Each end of both links in a parallelogram lifting arm needs a bearing housing, which makes 240 a year.

The link is a rectangular steel tube, 80 wide, 100 high, 4 thick, and the pivot crosses it at mid-height. At the driven end of one link, a 12 mm plate also lies against each side of the tube, 104 over both. The fork that takes the link is 114 wide inside, and a 2.5 mm support ring goes on each side. Two sealed spherical roller bearings, 35 × 72 × 28, sit in each housing, one from each end, on a 35 mm pin.

The pin loads the housing crosswise with up to 32 kN, while the link swings slowly through 53°. The arm's load of 135 kg can also hang up to 1.65 m to one side of the links, which twists each of the two with about 1.1 kN m. The bearings must stay true after the housing has been joined to its tube.

The fork less its two rings leaves 109 mm, so that is the length. It stands past the tube and its side plates, and the bearings' inner rings, flush with its ends, meet the support rings.

The two bearings share 32 kN, 16 each, while the load hangs in line with the link, and sit at the very ends, as far apart as they can be. With the load out to the side, the twist of 1.1 kN m over the 81 mm between their middles adds 14 kN to one and takes as much off the other. The arm's own weight adds to that, but each bearing is rated for 85 kN static. Each seat is 28 deep and ends at a shoulder 4 mm high, where the bore narrows to 64. The outside is 100 mm, level with the tube's height, so the notched tube wraps round it and the weld runs along both flanks. That leaves a 14 mm wall round the bearings, stiff enough to keep a seat round.

Hollow bar in S355 saves drilling out the core and welds to the tube without trouble. The body is turned first. The seats are bored to 71.98 after welding, for a light press fit, since the weld's shrinkage would spoil a finished bore.

The part in OpenSCAD (millimetres):

```openscad
// Pivot boss.

$fn = 180;

RING_FIT = 0.02;
FORK = 114;  // inside width of the fork that takes the link
PIVOT_BEARING = [35, 72, 28];  // sealed spherical roller bearing BS2-2207-2RS
SHIM_T = 2.5;  // picked to suit each welded fork
BOSS_D = 100;
BOSS_L = FORK - 2 * SHIM_T;

BORE_D = 64;
BOSS_CHAMFER = 1;
SEAT_CHAMFER = 0.5;

seat = PIVOT_BEARING[1] - RING_FIT;
end = BOSS_L / 2;
step = BOSS_L / 2 - PIVOT_BEARING[2];

// Half section, with seats for the two bearings
module section() {
    polygon([
        [seat / 2, -end + SEAT_CHAMFER],
        [seat / 2 + SEAT_CHAMFER, -end],
        [BOSS_D / 2 - BOSS_CHAMFER, -end],
        [BOSS_D / 2, -end + BOSS_CHAMFER],
        [BOSS_D / 2, end - BOSS_CHAMFER],
        [BOSS_D / 2 - BOSS_CHAMFER, end],
        [seat / 2 + SEAT_CHAMFER, end],
        [seat / 2, end - SEAT_CHAMFER],
        [seat / 2, step],
        [BORE_D / 2, step],
        [BORE_D / 2, -step],
        [seat / 2, -step]
    ]);
}

module boss() {
    rotate_extrude() section();
}

boss();
```
